At the far end of a belt drive, a free pulley turns the belt back. The belt is HTD 5M, 30 wide, and the driven pulley has 27 teeth; both runs must stay parallel, teeth inward.

The pulley runs on two sealed ball bearings, 10 × 26 × 8, with C3 play (more than normal, as a tight seat takes up part of it), on a fixed axle. Clips on the axle hold the inner rings between 6.5 and 14.5 from the middle on each side. The belt's pull, up to 1,150 N, always points the same way while the pulley turns, at up to 600 rpm.

Two guide rings keep the belt from running off: 47 outside, 35.2 inside, 1.21 thick. They must be fixed to the pulley for good, with their inner faces about 31 apart. The bracket's cheeks are 36 apart. We need 600 a year.

Parallel runs need equal pulleys, so this one has 27 teeth too. Toothed bar is sold in lengths, so I saw a slug of 6061-T6 from it and only turn the ends and the bore; no teeth are cut.

The load stands still while the outer rings turn, so a loose ring would creep in its seat. The seats are 25.98 for 26 mm bearings, a press fit. A shoulder of 22 bore, 13 wide, sets both bearings 6.5 from the middle. About 5.8 mm of metal remains between a seat and the tooth roots.

The toothed part is 31 wide, 1 more than the belt. Beyond it, each end is turned to 35 for a guide ring, and the rim is staked over to 36.2. The bore opens to 31 there, which leaves a 2 mm wall to stake and keeps the blow away from the bearing seats. Overall width is 34.2, so 0.9 is free at each cheek.

CAD program (CadQuery, mm):

```python
"""Idler pulley."""

import math
import cadquery as cq

EDGE = 0.5  # chamfer on machined edges
BELT_PITCH = 5
PULLEY_TEETH = 27
BELT_LAND = 0.57
GROOVE_DEPTH, GROOVE_TOP, GROOVE_ROOT, GROOVE_R, TIP_R = 2.16, 3.25, 3.05, 1.48, 0.45
LEAD = PULLEY_TEETH * BELT_PITCH
PITCH_R = LEAD / math.tau
TIP_D = 2 * (PITCH_R - BELT_LAND)
IDLER_BEARING_OD, IDLER_BEARING_W, IDLER_BEARING_X = 26, 8, 6.5  # 6000, and the shoulder that it is pressed to
IDLER_BORE, IDLER_SHOULDER_D, IDLER_MOUTH_D = IDLER_BEARING_OD - 0.02, 22, 31  # the tight part of N7, as the outer rings turn in aluminium; the wide mouths keep the staking off the seats
AXLE_RING_X = IDLER_BEARING_X + IDLER_BEARING_W
TEETH_W, IDLER_W, IDLER_SEAT_D, IDLER_BEAD_D = 31, 34.2, 35, 36.2
IDLER_FLANGE_T = 1.21


def turned(*profile):
    """A round piece, from the (diameter, z) corners of its half section."""
    return (
        cq.Workplane("XZ")
        .polyline([(d / 2, z) for d, z in profile])
        .close()
        .revolve(360, (0, 0, 0), (0, 1, 0))
    )


def pulley_teeth(width):
    """The teeth of both pulleys, with the first one on +x."""
    flare = (GROOVE_TOP - GROOVE_ROOT) / 2 / GROOVE_DEPTH
    groove = (
        cq.Workplane("XY")
        .polyline([
            (EDGE, GROOVE_TOP / 2 + flare * EDGE),
            (-GROOVE_DEPTH, GROOVE_ROOT / 2),
            (-GROOVE_DEPTH, -GROOVE_ROOT / 2),
            (EDGE, -GROOVE_TOP / 2 - flare * EDGE),
        ])
        .close()
        .extrude(width / 2, both=True)
        .edges("|Z").edges("<X")
        .fillet(GROOVE_R)
        .val()
    )
    grooves = (
        cq.Workplane("XY")
        .polarArray(TIP_D / 2, 180 / PULLEY_TEETH, 360, PULLEY_TEETH)
        .eachpoint(lambda loc: groove.moved(loc))
    )
    return (
        cq.Workplane("XY")
        .circle(TIP_D / 2)
        .extrude(width / 2, both=True)
        .cut(grooves)
        .edges("|Z")
        .filter(lambda e: math.hypot(e.Center().x, e.Center().y) > TIP_D / 2 - TIP_R and abs(e.Center().y) > TIP_R)
        .fillet(TIP_R)
    )


def idler_body(rim):
    """The toothed idler, with the given corners from a flange's seat to the end face."""
    end_z = rim[-1][1]
    bore = [(IDLER_SHOULDER_D, IDLER_BEARING_X), (IDLER_BORE, IDLER_BEARING_X), (IDLER_BORE, AXLE_RING_X - EDGE), (IDLER_BORE + 2 * EDGE, AXLE_RING_X),
            (IDLER_MOUTH_D, AXLE_RING_X), (IDLER_MOUTH_D, end_z), (0, end_z)]
    hub = [*rim, (0, end_z)]
    return (
        pulley_teeth(TEETH_W)
        .union(turned(*[(d, -z) for d, z in reversed(hub)], *hub))
        .cut(turned(*[(d, -z) for d, z in reversed(bore)], *bore))
    )


bead_z = TEETH_W / 2 + IDLER_FLANGE_T

result = idler_body([(IDLER_SEAT_D, bead_z), (IDLER_BEAD_D, bead_z), (IDLER_BEAD_D, IDLER_W / 2)])
```
